Ratings and warnings for an indoor electrical switch have to stay on its painted steel cover for the life of the product, on a plate of which 2,000 are needed a year. The cover offers four holes for 3.5 mm rivets, at 48.7 mm left and right and 83 mm above and below the plate's centre. A latch slot begins 54.6 mm left of that centre. A round collar of 13.5 mm, which holds a screw that must stay reachable, sits 53.1 mm to the right and 57.5 mm up. The flat of the cover ends 93 mm above the centre. The plate carries no load beyond handling and wiping.

The text needs area, so the plate fills the room between its neighbours: 107.5 x 175 mm. Its left edge stops 0.85 mm short of the latch slot. On the right it would run under the collar, so an 18 mm circle is cut there. Its centre lies just inside the edge, which leaves a half-round notch with 2.2 mm of clearance round the collar.

Aluminium 5052-H32 at 0.8 mm lies flat under four rivets and does not rust where the edge is scratched. The holes are 3.6 mm, 0.1 mm over the rivet, and their centres keep at least 4.5 mm from the edges. The corners have a 0.8 mm radius. A laser cuts outline, notch and holes in one setting, so a new rating plate needs no new tool.

Plain ink on bare aluminium would wear off under wiping, so the ratings and warnings lie inside an anodised layer. The sheet is anodised, an inkjet prints the text into the still open layer, and sealing then closes the layer over it. The inkjet needs no screen or plate for a new text. The program draws only the blank: the wording of the ratings and warnings, and its layout clear of rivets and notch, must still be drawn up for the inkjet. The laser cuts last and takes its position from marks printed with the text. The cut edges stay bare, which does no harm indoors.

The part in CadQuery (millimetres):

```python
"""Nameplate."""

import cadquery as cq

NAMEPLATE_AT, NAMEPLATE, NAMEPLATE_T, NAMEPLATE_HOLE = (66.3, 128.5), (107.5, 175), 0.8, 3.6
NAMEPLATE_RIVETS = [(x, y) for x in (-48.7, 48.7) for y in (-83, 83)]
OVERRIDE_AT = (119.4, 186)

# Cut from sheet that is already anodised, printed and sealed
result = (
    cq.Workplane("XY")
    .rect(*NAMEPLATE)
    .extrude(NAMEPLATE_T)
    .edges("|Z")
    .fillet(0.8)
    .cut(
        cq.Workplane("XY")
        .pushPoints(NAMEPLATE_RIVETS)
        .circle(NAMEPLATE_HOLE / 2)
        .extrude(NAMEPLATE_T)
    )
    .cut(
        cq.Workplane("XY")
        .center(OVERRIDE_AT[0] - NAMEPLATE_AT[0], OVERRIDE_AT[1] - NAMEPLATE_AT[1])
        .circle(9)
        .extrude(NAMEPLATE_T)
    )
)
```
